Design the front half of an idling planet carrier for a robot joint; 1,000 a year. Zero is the face where it meets the rear half. From there two 2 mm dowels stand up 2 mm, at 60° and 180° on a 36.8 mm circle, and six M2 threads lie on the same circle, 18° either side of 60°, 180° and 300°. Any front half must fit any rear half. Three pinions, 10.4 mm across, turn on an 18 mm radius at 0°, 120° and 240° and end at 4.45. Their axles have shoulders at 4.7 and 2.52 mm stubs beyond, 1.2 long, each pushing sideways with about 200 N. A bearing 25 mm outside and 4 wide, from 2.2 to 6.2, centres the carrier on a tube. The output web turns above 6.5, and its rim, 43.6 mm inside, comes down to 5.0.

The web leaves little room, so the roof is 43 mm across and ends at 6.2, with 0.3 mm free all round and above. It is turned from 7075-T6, then milled.

Slots 11.4 mm wide, cut from the rear, clear the pinions by 0.5 mm each side. Over them 1.5 mm of roof remains, and the stubs press into holes there, 0.9 mm long between the chamfers: 200 / (2.5 x 0.9) = 89 MPa. The bearing's seat is 25.02 mm for a bond, since a press in aluminium would loosen when warm.

Two tight dowel holes would only match a half drilled with them. So one dowel gets a reamed hole, and the other a slot 2.4 mm long that points at the first. The hole places the roof, and the slot only stops it turning.

The screw heads sink 3.8 mm into their seats, well below the web, and clamp 2.4 mm of metal.

CAD program (build123d, mm):

```python
"""Carrier roof. The first dowel places it on the base, and the second, in its slot, only clocks it. The brief's zero, the face to the rear half, is at z = 28.6 here."""

from collections import namedtuple
from math import cos, dist, radians, sin, tan
from build123d import *

FIT = 0.01  # room for the bond round the bearing, on the seat's radius
M2 = (2, 0.4, 2.2)
DOWEL_D, SHORT_DOWEL_L = 2, 4  # m6 in H7
B2520 = (20, 25, 4)
CARRIER_TOP_BEARING_Z = 30.8
Gear = namedtuple("Gear", "teeth module shift addendum")
SUN_G = Gear(48, 0.5, -0.2, 0.8)
WHEEL_G = Gear(24, 0.5, 0.2, 1)
PLANETS = (0, 120, 240)
ORBIT_R = SUN_G.module * (SUN_G.teeth + WHEEL_G.teeth) / 2
STUB_D = 2.5
STUB_MOUTH_D = 2.8
CARRIER_R = 21.5
SPLIT_Z = 28.6
ROOF_Z = 33.3
CARRIER_TOP_Z = 34.8
ROOF_BORE_R = 11.8
PINION_SLOT_W = 11.4
CARRIER_SCREWS, CARRIER_SCREW_R, CARRIER_HEAD_Z, CARRIER_HEAD_D = [a + b for a in PLANETS for b in (42, 78)], 18.4, 31, 4.2
CARRIER_DOWELS, CARRIER_DOWEL_DEPTH = (60, 180), SHORT_DOWEL_L / 2 + 0.1
DOWEL_SLOT_L, DOWEL_SLOT_ANGLE = 2.4, sum(CARRIER_DOWELS) / 2 - 90  # the roof takes the second dowel in a slot, H9 across, that points at the first


def polar(r, angle):
    return r * cos(radians(angle)), r * sin(radians(angle))


def chamfered(profile):
    points = []
    for before, corner, after in zip(profile[-1:] + profile[:-1], profile, profile[1:] + profile[:1]):
        if len(corner) == 2:
            points.append(corner)
            continue
        for other in (before, after):
            share = corner[2] / dist(corner[:2], other[:2])
            points.append(tuple(c + (o - c) * share for c, o in zip(corner[:2], other)))
    return points


def section(profile):
    with BuildSketch(Plane.XZ, mode=Mode.PRIVATE) as sketch:
        Polygon(*chamfered(profile)[::-1], align=None)
    return sketch.sketch


def blind_hole(d, depth, drill=None, past=0):
    """A hole down from z = 0 that ends in the drill's point; a reamed one goes on past its reamed length at the drill's size."""
    core = (drill or d) / 2
    wall = [(d / 2, 0), (d / 2, -depth)] + ([(core, -depth), (core, -depth - past)] if drill else [])
    with BuildPart(mode=Mode.PRIVATE) as hole:
        revolve(section([*wall, (0, -depth - past - core * tan(radians(20))), (0, 0)]), Axis.Z)
    return hole.part


def reamed(d, depth):
    return blind_hole(d, depth, d - 0.2, 0.6)


CARRIER_ROOF = [(CARRIER_R, CARRIER_TOP_Z, 0.4), (CARRIER_R, SPLIT_Z), (ROOF_BORE_R, SPLIT_Z), (ROOF_BORE_R, CARRIER_TOP_BEARING_Z),
                (B2520[1] / 2 + FIT, CARRIER_TOP_BEARING_Z), (B2520[1] / 2 + FIT, CARRIER_TOP_Z, 0.3)]

hole, slot = (polar(CARRIER_SCREW_R, a) for a in CARRIER_DOWELS)
with BuildPart() as part:
    revolve(section(CARRIER_ROOF), Axis.Z)
    with BuildSketch():
        with PolarLocations(ORBIT_R, len(PLANETS)):
            Rectangle(CARRIER_R, PINION_SLOT_W)
    extrude(amount=ROOF_Z, mode=Mode.SUBTRACT)
    with Locations(*[Pos(*polar(ORBIT_R, a), ROOF_Z) * Rot(X=180) for a in PLANETS]):
        CounterSinkHole(STUB_D / 2, STUB_MOUTH_D / 2, None, 90)
    with Locations(Pos(*hole, SPLIT_Z) * Rot(X=180)):
        add(reamed(DOWEL_D, CARRIER_DOWEL_DEPTH), mode=Mode.SUBTRACT)
    with BuildSketch(Plane.XY.offset(SPLIT_Z)):
        with Locations(slot):
            SlotOverall(DOWEL_SLOT_L, DOWEL_D, rotation=DOWEL_SLOT_ANGLE)
    extrude(amount=CARRIER_DOWEL_DEPTH, mode=Mode.SUBTRACT)
    with Locations(*[(*polar(CARRIER_SCREW_R, a), CARRIER_TOP_Z) for a in CARRIER_SCREWS]):
        CounterBoreHole(M2[2] / 2, CARRIER_HEAD_D / 2, CARRIER_TOP_Z - CARRIER_HEAD_Z)

result = part.part
```
